Front panel for a rack battery, 3,000 a year. Positions are x/z from the case's middle and underside, in mm.

Terminals: 20 mm spigots at x -169, -123, -77, -31, z 35, each with M3 screws on a 24 square. Breaker nose 27x45 at -145.5/146, on a sideways rail. Snap-in rocker 13x19.2 at 12/35.

On boards behind: display 80x50 at 124.5/162; four 6 mm keys, x 173, z 141.5 to 168.5; switch and sockets on z 32: 11.7x11.5 at x 60.5, 16.8x8 at 91.5, 14x13.5 at 148.5, 30.6x13.5 at 122 and 175; lamps at z 26.5, x 48, 57, 67 to 92 every 5; reset 45.5/36.

Earth M5 at 207/15. Handles, 280 N each: M4 at ±205/60.75 and ±205/160.75.

Tray: 437.6 inside, 440 outside, 220 high; M3 screws 9 behind the face at z 20.75, 110.75, 200.75 and x 0, ±179. Lid tongue: M3 threads 8 behind, same x.

One laser program cuts all these openings, so I use 1.5 mm DC01 steel, bent and powder coated. Four flanges, 16 mm deep, stiffen the face against the handles' pull, and three of them meet the tray's screws. The panel is 437 mm wide and slips between the tray's walls with 0.3 mm at each side. Only the top flange widens to 440 mm, to lie over the walls; three countersunk screws join it to the lid's tongue.

Each opening suits the way its part is held. Display, keys and sockets sit on boards whose position scatters, so they get 0.6 mm all round. The breaker could slide along its rail; a window 27.6 mm wide stops it, with 0.3 mm at each side. The rocker snaps into the sheet itself, and its cut-out is only 0.2 mm oversize, for the coat.

Lamps and reset need just 2 mm pinholes. Twenty-five 4.2 mm holes take press-in M3 nuts: nine for the tray, sixteen for the terminals.

The model, in CadQuery:

```python
"""Front panel."""

import cadquery as cq

CLEAR = {3: 3.4, 4: 4.5, 5: 5.5, 6: 6.6, 8: 9}
CLINCH = {3: (4.2, 6.3, 1.5), 4: (5.4, 7.9, 2), 5: (6.4, 8.7, 2), 6: (8.7, 11, 4)}  # shank, body, height
CLINCH_HOLE = {d: sizes[0] for d, sizes in CLINCH.items()}
SUNK_HEAD = {3: (5.6, 1.65), 4: (7.5, 2.2)}  # DIN 965
SINK = {d: d + 2 * high for d, (_, high) in SUNK_HEAD.items()}  # the countersink in which that head lies flush
WIDTH = 440
HEIGHT = 221.5
SHEET_T = 1.2  # tray and inner sheets
COVER_T = 1.5  # lid, its rails and front panel
BEND_R = 1.2
RELIEF = 0.5  # corner reliefs reach this far past the bends
TRAY_H = HEIGHT - COVER_T
INNER_W = WIDTH - 2 * SHEET_T
LID_HOLE = 4.3
PANEL_FLANGE = 16
PANEL_PLAY = 0.3  # at each side wall, for two coats and the scatter of the bends
PANEL_W = INNER_W - 2 * PANEL_PLAY
SCREW_XS = (-179, 0, 179)
STRIP_SCREWS = [(x, PANEL_FLANGE / 2) for x in SCREW_XS]
PANEL_SCREW_Y = 9
PANEL_SCREW_PITCH = 90
PANEL_SCREW_ZS = [HEIGHT / 2 + i * PANEL_SCREW_PITCH for i in (-1, 0, 1)]
HANDLE_X = 205
HANDLE_CENTRES = 100
EARTH_AT = (207, 15)
TERMINAL_X, TERMINAL_Z, TERMINAL_PITCH = -169, 35, 46
TERMINAL_XS = [TERMINAL_X + i * TERMINAL_PITCH for i in range(4)]
TERMINAL_SCREWS = 24
SPIGOT_HOLE = 21
BREAKER_X = -145.5
BREAKER_Z = 146
BREAKER_W = 27
COVER_WINDOW, NOSE_PLAY = 46, 0.6  # DIN 43880; the window's sides keep the breaker in place on its rail
ROCKER_AT = (12, 35)
ROCKER_CUT_L = 19.2
ROCKER_CUT_W = 13
LCD_X = 124.5
LCD_Z = 162
LCD_W = 80
LCD_H = 50
WINDOW_PLAY = 1.2  # of what stands on a board, over welded posts or the welded shelf
COAT_ROOM = 0.2  # the powder closes the rocker's cut-out to its size
KEY_X = 173
KEY_Z = 168.5
KEY_PITCH = 9
KEY_D = 6
KEY_ZS = [KEY_Z - i * KEY_PITCH for i in range(4)]
PORT_Z = 32  # the interface board's top, on which all sockets stand
JACK_H = 13.5
RJ11_X, RJ11_W, RJ45_PITCH, JACK_STEP = 148.5, 14, 15.3, 26.5
RJ45_XS = (RJ11_X - JACK_STEP, RJ11_X + JACK_STEP)
DRY_X = 91.5
DRY_W = 16.8
DRY_H = 8
DIP_X = 60.5
DIP_W = 11.7
DIP_H = 11.5
RESET_AT, PINHOLE = (45.5, 36), 2
LAMP_Z, ALARM_LAMP_X = 26.5, 57
RUN_LAMP_X, CHARGE_LAMP_X, CHARGE_LAMPS, LAMP_PITCH = 48, 67, 6, 5
GREEN_LAMP_XS = [RUN_LAMP_X] + [CHARGE_LAMP_X + i * LAMP_PITCH for i in range(CHARGE_LAMPS)]
MOUTH = (True, False, False)


def folded(axis, width, depth, height, t):
    """A sheet bent to a channel along the axis, open towards +y."""
    inner_w, inner_h = (width, height - 2 * t) if axis == "X" else (width - 2 * t, height)
    bends = f"|{axis} and <Y"
    inner = (
        cq.Workplane(origin=(0, t, 0))
        .box(inner_w, depth - t, inner_h, centered=(True, False, True))
        .edges(bends).fillet(BEND_R)
    )
    return (
        cq.Workplane()
        .box(width, depth, height, centered=(True, False, True))
        .edges(bends).fillet(BEND_R + t)
        .cut(inner)
    )


def pan(edge_y, top, t, width):
    """A wall across the tray, with four flanges bent from its face to edge_y."""
    height = top - SHEET_T
    corner = BEND_R + t + RELIEF
    return (
        folded("X", width - 2 * corner, edge_y, height, t)
        .union(folded("Z", width, edge_y, height - 2 * corner, t))
        .translate((0, 0, (SHEET_T + top) / 2))
    )


def corners(dx, dy):
    return [(i * dx / 2, j * dy / 2) for i in (-1, 1) for j in (-1, 1)]


TERMINAL_HOLES = [(x + u, TERMINAL_Z + v) for x in TERMINAL_XS for u, v in corners(TERMINAL_SCREWS, TERMINAL_SCREWS)]
HANDLE_HOLES = [(x, HEIGHT / 2 + z) for x, z in corners(2 * HANDLE_X, HANDLE_CENTRES)]

windows = [(LCD_X, LCD_Z, LCD_W, LCD_H), (DIP_X, PORT_Z + DIP_H / 2, DIP_W, DIP_H), (DRY_X, PORT_Z + DRY_H / 2, DRY_W, DRY_H),
           (RJ11_X, PORT_Z + JACK_H / 2, RJ11_W, JACK_H), *[(x, PORT_Z + JACK_H / 2, 2 * RJ45_PITCH, JACK_H) for x in RJ45_XS]]
wing = BEND_R + COVER_T + RELIEF

panel = pan(PANEL_FLANGE, HEIGHT, COVER_T, PANEL_W)
# the top flange widens over the tray's walls
panel = panel.union(
    cq.Workplane(origin=(0, wing, TRAY_H)).box(WIDTH, PANEL_FLANGE - wing, COVER_T, centered=MOUTH)
)

# cut-outs in the face
panel = panel.copyWorkplane(cq.Workplane("XZ"))
for x, z, w, h in windows:
    panel = panel.pushPoints([(x, z)]).rect(w + WINDOW_PLAY, h + WINDOW_PLAY).cutBlind(-COVER_T)
panel = (
    panel
    .pushPoints([(BREAKER_X, BREAKER_Z)]).rect(BREAKER_W + NOSE_PLAY, COVER_WINDOW).cutBlind(-COVER_T)
    .pushPoints([ROCKER_AT]).rect(ROCKER_CUT_W + COAT_ROOM, ROCKER_CUT_L + COAT_ROOM).cutBlind(-COVER_T)
    .pushPoints([(x, TERMINAL_Z) for x in TERMINAL_XS]).circle(SPIGOT_HOLE / 2).cutBlind(-COVER_T)
    .pushPoints([(KEY_X, z) for z in KEY_ZS]).circle((KEY_D + WINDOW_PLAY) / 2).cutBlind(-COVER_T)
    .pushPoints([RESET_AT, *[(x, LAMP_Z) for x in (ALARM_LAMP_X, *GREEN_LAMP_XS)]]).circle(PINHOLE / 2).cutBlind(-COVER_T)
    .pushPoints(HANDLE_HOLES).circle(CLEAR[4] / 2).cutBlind(-COVER_T)
    .pushPoints([EARTH_AT]).circle(CLINCH_HOLE[5] / 2).cutBlind(-COVER_T)
    .pushPoints(TERMINAL_HOLES).circle(CLINCH_HOLE[3] / 2).cutBlind(-COVER_T)
)

# clinch nuts in both side flanges and in the bottom flange
panel = (
    panel
    .copyWorkplane(cq.Workplane("YZ", origin=(PANEL_W / 2, 0, 0)))
    .pushPoints([(PANEL_SCREW_Y, z) for z in PANEL_SCREW_ZS])
    .hole(CLINCH_HOLE[3])
    .copyWorkplane(cq.Workplane("XY", origin=(0, 0, SHEET_T + COVER_T)))
    .pushPoints([(x, PANEL_SCREW_Y) for x in SCREW_XS])
    .hole(CLINCH_HOLE[3], COVER_T)
)

# countersunk screws in the top flange
panel = (
    panel
    .copyWorkplane(cq.Workplane("XY", origin=(0, 0, HEIGHT)))
    .pushPoints(STRIP_SCREWS)
    .cskHole(LID_HOLE, SINK[3], 90, COVER_T)
)

result = panel
```
